Close the gearbox of a robot's brush roller, and carry the outer ends of two shafts.

Origin on the roller's axis at the box's mounting face; x toward the motor, z outward.
- Box rim at z 12.5. Outline: radius 17.6 round x 0 and x 20, tapering to 14.3 round x 40. Its inner wall lies 1.6 inside that. Screw bosses for 2.2 mm screws: (34, ±16.6), (2, -19).
- Roller gear at x 0: an acetal stub, 4 mm, z 12.3 to 14.5, the last 0.3 mm tapered, turning at 1,300 rpm with up to 6 N sideways.
- Idler at x 20: it turns on a fixed 3 mm pin that ends at z 14.7 and puts up to 9 N on the cover. Its hub ends at z 12.3, with a gate stub at radius 3.2 that needs 0.5 mm of room.
- Motor shaft and pinion at x 40, ending at z 12.1.

Nothing, screw heads included, may pass z 17. Hair and dust are everywhere. 50,000 a year.

Both shaft ends need true centres more than strength, so the cover is a flat 2 mm plate in PA6-GF30, cut to the box's rim. Two short lips, 1.5 mm deep, drop inside the wall at the far ends with about 0.15 mm of room and set the position before the screws go in.

The roller gear's stub turns directly in a 4.2 mm hole. At 6 N on 4 × 1.7 mm the pressure is 0.9 MPa, at 0.27 m/s: too much to run dry for long, but greased acetal on nylon bears such peaks, so there is no third bearing. A hole right through the plate would let dust into the grease through the 0.1 mm gap round the stub, so a 7 mm boss closes it outside. The hole ends blind at z 14.9, 0.4 mm beyond the stub.

The pin ends 0.2 mm beyond the plate's outer face. A 5.6 mm boss outside gives it a blind seat 2.4 mm deep, which keeps it captive and dust out; 9 N there is about 1.4 MPa. Both bosses end at z 15.7 and the screw heads at 16.3, inside the limit.

A ring groove 0.6 mm deep lets the idler's gate stub pass. The hub can slide out the 0.2 mm to the plate, and the groove alone must then give the stub the 0.5 mm it needs: at 0.4 mm deep it would be 0.1 mm too shallow. At 0.6 mm it leaves 1.4 mm of plate. The two-plate mould needs no slides.

CAD program (OpenSCAD, mm):

```openscad
// Brush gearbox cover.

$fn = 96;

WALL = 2;
SMALL_BOSS = 4.6;
SMALL_CLEAR = 2.5;
GEAR_GATE_R = 3.2;
// the idler's pin has that play in its blind seats, and starts at that z in the box; it is 14 long
PIN_PLAY = 0.04;
PIN_SEAT = 0.7;
BRUSH_STAGE = [14, 36, 0.8];  // twice
BRUSH_STEP = (BRUSH_STAGE[0] + BRUSH_STAGE[1]) * BRUSH_STAGE[2] / 2;
GEARBOX_RIM = 12.5;
GEARBOX_SCREWS = [[34, 16.6], [34, -16.6], [2, -19]];
eps = 0.01;

module rect(x0, x1, y0, y1) {
    translate([x0, y0]) square([x1 - x0, y1 - y0]);
}

module discs(d, points = [[0, 0]]) {
    for (p = points) translate(p) circle(d = d);
}

module ring(outer, inner, points = [[0, 0]]) {
    difference() {
        discs(outer, points);
        discs(inner, points);
    }
}

// Two circles [x, y, radius] and the tangents between them.
module link(a, b) {
    hull() for (c = [a, b]) translate([c[0], c[1]]) circle(r = c[2]);
}

// The sketch extruded from start to end along z.
module prism(start, end) {
    translate([0, 0, start]) linear_extrude(end - start) children();
}

// Straight holes, for the short ones that need no draft.
module holes(d, points, start, end) {
    prism(start, end) discs(d, points);
}

// A groove round a gear's pin, for the stub of the hub's gate; the hub bears on the land inside it.
module gate_track(at, r, face) {
    prism(face - eps, face + 0.6) ring(2 * r + 2.2, 2 * r - 1.7, [at]);
}

module gearbox_plan(inset = 0) {
    link([0, 0, 17.8 - inset], [BRUSH_STEP, 0, 17.8 - inset]);
    link([BRUSH_STEP + 1, 0, 17.2 - inset], [2 * BRUSH_STEP, 0, 14.5 - inset]);
}

module cover() {
    difference() {
        union() {
            prism(GEARBOX_RIM, GEARBOX_RIM + WALL) {
                gearbox_plan(0.2);
                discs(SMALL_BOSS + 0.4, GEARBOX_SCREWS);
            }
            prism(GEARBOX_RIM - 1.5, GEARBOX_RIM + eps) intersection() {
                difference() {
                    gearbox_plan(1.95);
                    gearbox_plan(3.1);
                }
                union() {
                    rect(-20, -5, -30, 30);
                    rect(2 * BRUSH_STEP + 3, 60, -30, 30);
                }
            }
            // a closed boss keeps dust out of the roller stub's grease
            prism(GEARBOX_RIM + WALL - eps, GEARBOX_RIM + WALL + 1.2) discs(7);
            prism(GEARBOX_RIM + WALL - eps, GEARBOX_RIM + WALL + 1.2) discs(5.6, [[BRUSH_STEP, 0]]);
        }
        holes(4.2, [[0, 0]], GEARBOX_RIM - eps, GEARBOX_RIM + WALL + 0.4);
        holes(3 + PIN_PLAY, [[BRUSH_STEP, 0]], GEARBOX_RIM - eps, PIN_SEAT + 14.2);
        gate_track([BRUSH_STEP, 0], GEAR_GATE_R, GEARBOX_RIM);
        holes(SMALL_CLEAR, GEARBOX_SCREWS, GEARBOX_RIM - eps, GEARBOX_RIM + WALL + eps);
    }
}

cover();
```
